- Half of the housing for a toy car's wheel drive; keeps grease in. Datum: x from the car's middle along the axle, y rearward, seam at z = 0, all axes in the seam.
- The right drive is the left one turned over, so this half faces down on one side and up on the other.
- Bushes at y = 0: 5 × 2 mm from x = 40, and 6.5 × 3 mm from x = 58.3. Landing load on them: 123 N and 223 N.
- Gear pins 1.5 × 12 mm from x = 41.2, at y = 9.2 and 18. Gears reach 7.5 mm from their axes, x = 43 to 51.4.
- Motor 12 × 10 × 15 mm, face at x = 41.6, y = 26.4.
- Lid ears, 1.2 mm thick, at (46.2, -11) and (39.2, 14).
- Body shells at z = ±6.5, at (51.5, -11.4) and (44.4, 32.7); their ribs stand at z = ±8.9.
- Lid and shells are held by 1.7 × 5 mm tapping screws for plastics.
- A collar of 12.4 mm bore slides on from x = 56.1.
- 200,000 a year.

All axes lie in the seam, so bushes and pins are laid into half-round seats and the motor into a box, and the half draws straight from its mould. PA6 is tough enough for landings at a 0.7 mm wall and stands the grease.

The 223 N at the outer bush tries to open the seam. The bush seats are 0.05 mm under size, so the halves grip the bushes before they meet. Two small ribs on the spigot are crushed by the collar, which holds the seam shut where no screw has room.

Because the piece serves both sides of the car, its two shell posts run from z = -6.5 to +6.5 with a pilot in each end. They also tie the two shells together. A window beside the motor lets heat out.

CAD program (CadQuery, mm):

```python
"""Gear case. Its two posts reach from the lower shell to the upper one, and tie them together."""

import math
import cadquery as cq

DRAFT = 1
PIN_DRAFT = 0.6
CASE_WALL, DRIVE_WALL, PAN_WALL = 0.8, 0.7, 0.65  # nylon: spigot and motor's sides, gear room, motor's flat
SEAM = 0.1
SIDES = (1, -1)  # the two crush ribs; the upper and lower ends of the posts
SMALL_PILOT = 1.35
SMALL_BOSS = 3.6
PILOT_DEPTH = 5.6
PINION = 10
DRIVE_MODULE, DRIVE_TEETH = 0.4, (32, 34, 36)
DRIVE_Y = [sum(DRIVE_MODULE * (PINION + teeth) / 2 for teeth in DRIVE_TEETH[k:]) for k in range(4)]  # motor, first, second, output
DRIVE_ROOM_X, DRIVE_ROOM_Y, DRIVE_ROOM_Z, DRIVE_ROOM_BEVEL = (42.7, 51.7), (-8.1, 25.3), 8.1, 4.5
DRIVE_LEVELS = [(43, 45), (45.4, 47.4), (47.9, 51.4)]
DRIVE_PIN_D = 1.5
DRIVE_PIN_L = 12
WHEEL_MOTOR = (12, 10, 15)
WHEEL_MOTOR_X = 41.6
CASE_X, CASE_TOP = (WHEEL_MOTOR_X, DRIVE_ROOM_X[1] + 0.7), DRIVE_ROOM_Z + DRIVE_WALL
SNOUT_R = 7
SNOUT_X = (56.1, 61.5, 65.9)
SPIGOT_D = 12.1
COLLAR_WALL = 0.8
CRUSH_RIB, CRUSH_ANGLE, CRUSH, BUSH_GRIP = 1.2, 28, 0.045, 0.05
INNER_BUSH, OUTER_BUSH, INNER_BUSH_X, OUTER_BUSH_X = (2.5, 5, 2), (4, 6.5, 3), 40, 58.3  # bore, outside, length
SHAFT_PLAY = 0.1
CLIP_X = 39.3
CASE_SCREWS = [(46.2, -11), (39.2, 14)]
SHELL_SCREWS, SHELL_LUG = [(51.5, -11.4), (44.4, 32.7)], 6.5


def heading_of(start, end):
    return math.degrees(math.atan2(end[1] - start[1], end[0] - start[0]))


def slope(height, draft=DRAFT):
    return abs(height) * math.tan(math.radians(draft))


def block(x0, x1, y0, y1, z0, z1, draft=DRAFT):
    """A rectangle at z0, drawn up to z1; its sides lean in by the draft."""
    middle = ((x0 + x1) / 2, (y0 + y1) / 2, z0)
    return cq.Workplane("XY", origin=middle).rect(x1 - x0, y1 - y0).extrude(z1 - z0, taper=draft)


def side_prism(points, x0=-70, x1=70):
    """A polygon of y, z, drawn along the axle."""
    return cq.Workplane("YZ", origin=(x0, 0, 0)).polyline(points).close().extrude(x1 - x0)


def boss(d, z0, z1, draft=PIN_DRAFT, at=(0, 0)):
    """A round post or hole, d across at z0, that narrows toward z1."""
    return cq.Solid.makeCone(d / 2, d / 2 - slope(z1 - z0, draft), abs(z1 - z0), cq.Vector(*at, z0), cq.Vector(0, 0, z1 - z0))


def rod(d, start, end):
    way = cq.Vector(*end) - cq.Vector(*start)
    return cq.Solid.makeCylinder(d / 2, way.Length, cq.Vector(*start), way)


SHAFT_D = OUTER_BUSH[0] - SHAFT_PLAY
SHAFT_TIP = CLIP_X - 1


def along_axle(d, x0, x1, y=0):
    return rod(d, (x0, y, 0), (x1, y, 0))


def turned_half(profile):
    """Half of a profile (radius, x) turned about the axle, above the seam."""
    outline = [(profile[0][1], 0), *((x, radius) for radius, x in profile), (profile[-1][1], 0)]
    return cq.Workplane("XY").polyline(outline).close().revolve(180, (0, 0, 0), (1, 0, 0))


DRIVE_PIN_X = sum(DRIVE_ROOM_X) / 2 - DRIVE_PIN_L / 2


def gear_room(x0, x1, wall=0):
    """The upper half of the room of a wheel's gears, its corners bevelled."""
    y0, y1, top, bevel = DRIVE_ROOM_Y[0] - wall, DRIVE_ROOM_Y[1] + wall, DRIVE_ROOM_Z + wall, DRIVE_ROOM_BEVEL + 0.6 * wall
    room = block(x0, x1, y0, y1, 0, top)
    for y, way in ((y0, 1), (y1, -1)):
        room = room.cut(side_prism([(y + way * (bevel + 1), top + 1), (y - way, top + 1), (y - way, top - bevel - 1)]))
    return room


def shaft_way():
    return along_axle(SHAFT_D + 0.7, SHAFT_TIP, SNOUT_X[2] + 1)


def bush_seats():
    """The halves close on the bushes before they close on each other."""
    return [along_axle(d - BUSH_GRIP, x - 0.05, x + length + 0.05) for (_, d, length), x in ((INNER_BUSH, INNER_BUSH_X), (OUTER_BUSH, OUTER_BUSH_X))]


COLLAR_BORE, SPIGOT_END = SPIGOT_D + 0.3, SNOUT_X[1] - COLLAR_WALL - SEAM


def snout():
    """The upper half of the cone and the spigot that carry the outer bush."""
    step = SNOUT_X[0] - SEAM
    return turned_half([(CASE_TOP - SEAM, CASE_X[1]), (SNOUT_R, step), (SPIGOT_D / 2, step + 0.02), (SPIGOT_D / 2, SPIGOT_END - 0.3), (SPIGOT_D / 2 - 0.3, SPIGOT_END)])


def snout_room():
    inside = SPIGOT_D / 2 - CASE_WALL
    return turned_half([(CASE_TOP - 1.05, CASE_X[1] + 0.15), (inside + 0.7, SNOUT_X[0] - 1), (inside, SNOUT_X[0] - 0.7), (inside, OUTER_BUSH_X - 0.7)])


def gear_case_half():
    """What both halves of a wheel's gear case share; it lies above the seam."""
    (x0, x1), y1, motor_y = DRIVE_ROOM_X, DRIVE_ROOM_Y[1], DRIVE_Y[0]
    wide, flat, long = WHEEL_MOTOR
    rear, top = WHEEL_MOTOR_X - long - SEAM, flat / 2 + 0.05
    half = (
        gear_room(CASE_X[0], CASE_X[1] + 0.2, DRIVE_WALL)
        .union(block(rear - DRIVE_WALL, WHEEL_MOTOR_X + 0.5, motor_y - wide / 2 - CASE_WALL, motor_y + wide / 2 + CASE_WALL, 0, top + PAN_WALL))
        .cut(block(rear + 2, WHEEL_MOTOR_X - 2.5, motor_y - 4.6, motor_y + 4.6, top - 1, top + 1, 0))  # lets the motor's heat out
        .union(block(WHEEL_MOTOR_X, DRIVE_LEVELS[1][0] + 1.5, y1, motor_y + 4.2, 0, 4.2))
        .union(snout())
    )
    crest, end = (COLLAR_BORE - CRUSH_RIB) / 2 + CRUSH, SPIGOT_END - 0.8
    rib = rod(CRUSH_RIB, (SNOUT_X[0] - 0.5, 0, crest + slope(0.5, PIN_DRAFT)), (end, 0, crest - slope(end - SNOUT_X[0], PIN_DRAFT)))
    for s in SIDES:  # crush ribs, which the collar squeezes
        half = half.union(rib.rotate(cq.Vector(0, 0, 0), cq.Vector(1, 0, 0), s * CRUSH_ANGLE))
    half = half.union(turned_half([(INNER_BUSH[1] / 2 + 1, INNER_BUSH_X), (INNER_BUSH[1] / 2 + 1, x0)]))
    for y in DRIVE_Y[1:3]:
        half = half.union(block(DRIVE_PIN_X - 1.1, DRIVE_PIN_X + DRIVE_PIN_L + 1.1, y - 1.8, y + 1.8, 0, 1.8))
    half = (
        half.cut(gear_room(x0, x1))
        .cut(block(x0, DRIVE_LEVELS[1][0] + 0.5, y1 - 1, motor_y + 3.1, 0, 3.1))
        .cut(block(rear, WHEEL_MOTOR_X + 0.09, motor_y - wide / 2 - 0.12, motor_y + wide / 2 + 0.12, 0, top))
        .cut(block(rear - 2, rear + 1, motor_y - 4.9, motor_y + 4.9, 0, 2.8))  # for the motor's tags
    )
    for way in (along_axle(4.1, WHEEL_MOTOR_X - 1, x0 + 1, motor_y), shaft_way(), *bush_seats()):
        half = half.cut(way)
    for y in DRIVE_Y[1:3]:
        half = half.cut(along_axle(DRIVE_PIN_D + 0.02, DRIVE_PIN_X - 0.05, DRIVE_PIN_X + DRIVE_PIN_L + 0.05, y))
    return half.cut(snout_room())


def ear(at, toward, length, width, z0, z1, draft):
    """A web from a screw's boss toward a place."""
    web = block(0, length, -width / 2, width / 2, z0, z1, draft)
    return web.rotate((0, 0, 0), (0, 0, 1), heading_of(at, toward)).translate((*at, 0))


case = gear_case_half()
for at, toward in zip(CASE_SCREWS, ((CASE_SCREWS[0][0], 0), (CASE_X[1], CASE_SCREWS[1][1]))):
    case = case.union(boss(SMALL_BOSS, 0, PILOT_DEPTH - 0.4, at=at)).union(ear(at, toward, 2.7, 3, 0, 3.6, DRAFT))
for at in CASE_SCREWS:
    case = case.cut(boss(SMALL_PILOT, PILOT_DEPTH, 0, at=at))
for at in SHELL_SCREWS:
    case = case.union(ear(at, (at[0] - 0.5, 0), 3.1, 3.3, 0, 3.9, DRAFT))
    for s in SIDES:
        case = case.union(boss(SMALL_BOSS + 0.2, 0, s * SHELL_LUG, at=at))
    for s in SIDES:
        case = case.cut(boss(SMALL_PILOT, s * SHELL_LUG, s * (SHELL_LUG - PILOT_DEPTH), at=at))

result = case.mirror("XY")
```
